The visible deck of a kitchen faucet hides the pipework and ties three brass bodies to the sink. Heights are from the sink's top.

- Bodies at the centre and 101.6 mm to each side: bases 31 mm across with flats 28 mm apart facing front and back, shoulders at 11, M27 necks above.
- Nuts clamp on each neck from above, on a ring 31 mm across, seating at 13.
- An 8 mm tube runs between the bodies at 6.1.
- Sink holes of up to 38 mm lie under the bodies. A foam gasket in a 5 mm channel must run inside the cover's edge and outside the holes.
- Ledge: 290 x 65 mm.
- Loads: 15 N·m of spanner torque on any body, and a 12.1 N·m tilting moment at the centre. The tubes may carry neither.
- Wet, wiped with household cleaners; polished-metal look.
- 50,000 a year.

The cover is structure as well as trim, so I die cast it in zinc, then polish and chrome it.

The holes set its outline. An outer one ends 101.6 + 19 = 120.6 mm from the centre; 5 mm of channel and a 2 mm wall make 127.6, so the cover is 256 mm long. The same sum gives 26 mm to the front, and I make it 55 mm wide. The roof is 2 mm thick and lies on the shoulders from 11 to 13, with 28 mm holes for the necks.

Torque is taken by U-shaped ribs, 6 mm deep, from each long wall to each flat, with 0.3 mm of play. A flat is 13.3 mm long, so 15 N·m bears at its ends with 15,000 / 13.3 = 1,130 N a side. The legs of the U stand behind those points and lead the force to the wall.

Walls stay near 2 mm and have 3 degrees of draft.

The part in CadQuery (millimetres):

```python
"""Deck cover."""

import cadquery as cq

NECK_D = 27
GAP = 0.5
DIE_DRAFT = 3
CORNER_R = 0.5
CENTRES = 203.2
COVER_L, COVER_W, COVER_H, COVER_R, COVER_EDGE = 256, 55, 13, 4.5, 2.5
COVER_WALL, KEY_L, KEY_Z, KEY_PLAY, KEY_ROOT_R = 2, 16, 5, 0.3, 0.3  # the cover carries the spout's moment and a spanner's torque
BASE_AF = 28
SHOULDER_Z = COVER_H - COVER_WALL


def deck_outline(inset):
    """Length, width and corner radius of the cover's outline, set in by inset."""
    return COVER_L - 2 * inset, COVER_W - 2 * inset, max(COVER_R - inset, 2 * CORNER_R)


def deck_block(inset, height):
    """That outline, drafted, from the deck up to a height."""
    length, width, radius = deck_outline(inset)
    outline = cq.Sketch().rect(length, width).vertices().fillet(radius)
    return cq.Workplane("XY").placeSketch(outline).extrude(height, taper=DIE_DRAFT)


def key_blocks(length, near, far, draft):
    """Blocks below the shoulder, on both sides of the hot valve, post and cold valve."""
    outline = (
        cq.Sketch()
        .rarray(CENTRES / 2, near + far, 3, 2)
        .rect(length, far - near)
        .reset()
        .vertices()
        .fillet(CORNER_R)
    )
    return (
        cq.Workplane("XY", origin=(0, 0, SHOULDER_Z))
        .placeSketch(outline)
        .extrude(KEY_Z - SHOULDER_Z, taper=draft)
    )


cover = deck_block(0, COVER_H).faces(">Z").edges().fillet(COVER_EDGE)
cavity = deck_block(COVER_WALL, SHOULDER_Z).faces(">Z").edges().fillet(COVER_EDGE - COVER_WALL)
cover = cover.cut(cavity)

# a U-shaped rib runs from each side wall to each base's flat
key_near = (BASE_AF + KEY_PLAY) / 2
key_far = (COVER_W - COVER_WALL) / 2
keys = key_blocks(KEY_L, key_near, key_far, DIE_DRAFT).cut(
    key_blocks(KEY_L - 2 * COVER_WALL, key_near + COVER_WALL, key_far + COVER_WALL, -DIE_DRAFT)
)
cover = cover.union(keys)


def at_key_root(edge):
    """Whether an edge joins a rib's leg to the side wall; the root along the ceiling is tangent to these."""
    c = edge.Center()
    return (
        abs(c.x) < CENTRES / 2 + KEY_L
        and COVER_W / 2 - 2 * COVER_WALL < abs(c.y) < key_far
        and KEY_Z - 1 < c.z < SHOULDER_Z - 1
    )


cover = cover.edges().filter(at_key_root).fillet(KEY_ROOT_R)

holes = (
    cq.Workplane("XY")
    .rarray(CENTRES / 2, 1, 3, 1)  # hot valve, post, cold valve
    .circle(NECK_D / 2 + GAP)
    .extrude(COVER_H)
)
result = cover.cut(holes)
```
